A robot's forearm rolls on a hollow reducer, and this part couples the two. Take the reducer's output face as datum. The output is 118 mm across, with twelve M6 threads on an 88 mm circle; the fixed housing round it, 140 mm wide, ends 4 mm behind that face, and a fixed ring 198 mm wide, with a 178 mm bore, ends 2 mm behind it. The reducer's hollow input shaft, 55 mm across, spins inside the output and stands 1 mm in front of its face. In front, the forearm's flange is 182 mm wide, with a 66 mm centring bore and eight M6 screws on a 164 mm circle, each reaching 14 mm in. A cable liner of 44.5 mm is pressed through the middle. The joint carries 190 N m of roll and up to 1,030 N m of bending. 1,500 are needed a year.

Two bolt circles have to be joined, 88 and 164 mm across, so the part is a disc: turned from 6061-T6, 194 mm across and 18 mm thick. The outer screws get their 14 mm of thread, and the inner heads sink 7 mm and lie under the forearm's flange.

Bending loads each inner screw with 4 × 1,030 / (12 × 0.088) = 3.9 kN and each outer one with 3.1 kN, below the 9 kN or so that an M6 is tightened to. Friction carries the roll: 12 × 9 kN × 0.12 × 44 mm = 570 N m.

A rim at the back, 3 mm deep, grips the output's outside and centres the disc; it stays 1 mm off the fixed housing. A 4 mm spigot in front centres the forearm. The bore takes the liner's press fit. Round its back end a recess, 62 mm across and 2 mm deep, keeps the disc 1 mm off the spinning input shaft.

The model, in CadQuery:

```python
"""Roll flange, about the X axis. The reducer's output face is at x = 214, and the forearm lies toward +X."""

import cadquery as cq

SCREW = 6
CLEAR = 6.6  # ISO 273 medium
SINK = 11  # counterbores
FIT = 0.04  # comes off a spigot
REDUCER_OUTPUT, REDUCER_HEIGHT = 118, 30
R_SEAT = 184
ROLL_FLANGE_D, ROLL_FLANGE_X, ROLL_PILOT = 194, (R_SEAT + REDUCER_HEIGHT, 232), 66
LINER_D = 44.5

_back, _front = ROLL_FLANGE_X
_pilot = REDUCER_OUTPUT
ROLL_FLANGE = [
    (LINER_D, _back + 2), (62, _back + 2), (62, _back),
    (_pilot, _back), (_pilot, _back - 2.5), (_pilot + 1, _back - 3),
    (_pilot + 12, _back - 3), (_pilot + 12, _back),
    (ROLL_FLANGE_D - 2, _back), (ROLL_FLANGE_D, _back + 1), (ROLL_FLANGE_D, _front - 2),
    (ROLL_FLANGE_D - 4, _front), (ROLL_PILOT - FIT, _front), (ROLL_PILOT - FIT, _front + 3.5),
    (ROLL_PILOT - 1, _front + 4), (LINER_D + 1, _front + 4), (LINER_D, _front + 3.5),
]

# A profile of (diameter, x) revolved about the X axis
flange = (
    cq.Workplane("XY")
    .polyline([(x, d / 2) for d, x in ROLL_FLANGE])
    .close()
    .revolve(360, (0, 0), (1, 0))
)

# Counterbored screw holes to the reducer's output
flange = (
    flange.copyWorkplane(cq.Workplane("YZ", origin=(_front, 0, 0)))
    .polarArray(88 / 2, 15, 360, 12)
    .cboreHole(CLEAR, SINK, 7)
)

# Tapped through holes for the forearm tube
flange = (
    flange.copyWorkplane(cq.Workplane("YZ", origin=(_front, 0, 0)))
    .polarArray(164 / 2, 22.5, 360, 8)
    .hole(SCREW)
)

result = flange
```
